- A lever's roller presses a sprung print head down through this part; the springs keep the two in contact.
- It hangs under a steel plate, 6 mm thick. Datum: middle of that plate's front edge, on its underside.
- Roller: 16 mm across, 11 mm wide, axis 8.55 mm below the plate at rest. It reaches from 1.4 mm in front of the edge to 9.6 mm behind it, and rolls from 7.8 mm right to 5 mm left of the middle.
- The roller is fitted from behind, after this part is in place.
- Worst load: 690 N down. An everyday press is about 230 N: 150 N at the pad and up to 80 N from the springs.
- Room: 15 mm back, 30 mm down, and at the sides as far as two upright springs, 18 mm across, centred 31 mm from the middle and 15 mm behind the edge. That leaves 22 mm each side at the narrowest, and more toward the front.
- Two million presses in its life; greased.
- 400 a year.

The roller needs a floor under it and an open way in from behind, so the part is a U of strip, welded under the plate by its two legs. The strip is 12 x 3 mm and the U is 42 mm wide, 1 mm inside the room on each side. A weld bead needs more than that 1 mm, so each leg has a 3 mm fillet along its inside, and one outside over its front 7 mm only. There it clears the round spring by 1.6 mm.

The floor spans 39 mm between the legs' middles. Held partly by them, it sees about 690 x 39/6 = 4,500 N·mm over 18 mm³, or 250 MPa. That is past the yield of S235, so it is S355. An everyday press of 230 N gives a third of it, 83 MPa. Laser-cut edges stand about 125 MPa for two million presses. Under half of the 83 MPa reaches the welds, which stand about 60 MPa.

It is laser cut and folded with 6 mm inside radii, tighter than the roller's 8 mm, which leaves 24 mm of flat floor for the 13 mm of rolling. The U is 19.55 mm high, which puts the floor under the roller and leaves 0.55 mm above it.

After welding it is zinc plated with the plate. The track is masked, as zinc would roll off into the grease.

CAD program (OpenSCAD, mm):

```openscad
// Stirrup.

$fn = 96;

BRIDGE_Z = 484;
STIRRUP_L = 42;
STIRRUP_W = 12;
STIRRUP_T = 3;  // its floor is the roller's track, bare and greased
STIRRUP_R = 6;
PIVOT_Z = 426;
LEVER_ANGLE = 29;
DRIVE_R = 102;
DRIVE = [-DRIVE_R * cos(LEVER_ANGLE), DRIVE_R * sin(LEVER_ANGLE)];
ROLLER_D = 16;
ROLLER_Z = PIVOT_Z + DRIVE[1];
STIRRUP_H = BRIDGE_Z - ROLLER_Z + ROLLER_D / 2 + STIRRUP_T;
eps = 0.01;

// A profile hanging from y = 0 with its two lower corners rounded.
// It rises above y = 0 by over.
module trough(length, height, radius, over = 0) {
    hull() {
        for (side = [-1, 1])
            translate([side * (length / 2 - radius), radius - height])
                circle(r = radius);
        translate([-length / 2, radius - height])
            square([length, height - radius + over]);
    }
}

module stirrup() {
    translate([0, STIRRUP_W, 0])
        rotate([90, 0, 0])
            linear_extrude(height = STIRRUP_W)
                difference() {
                    trough(STIRRUP_L, STIRRUP_H, STIRRUP_R + STIRRUP_T);
                    trough(STIRRUP_L - 2 * STIRRUP_T, STIRRUP_H - STIRRUP_T, STIRRUP_R, over = eps);
                }
}

stirrup();
```
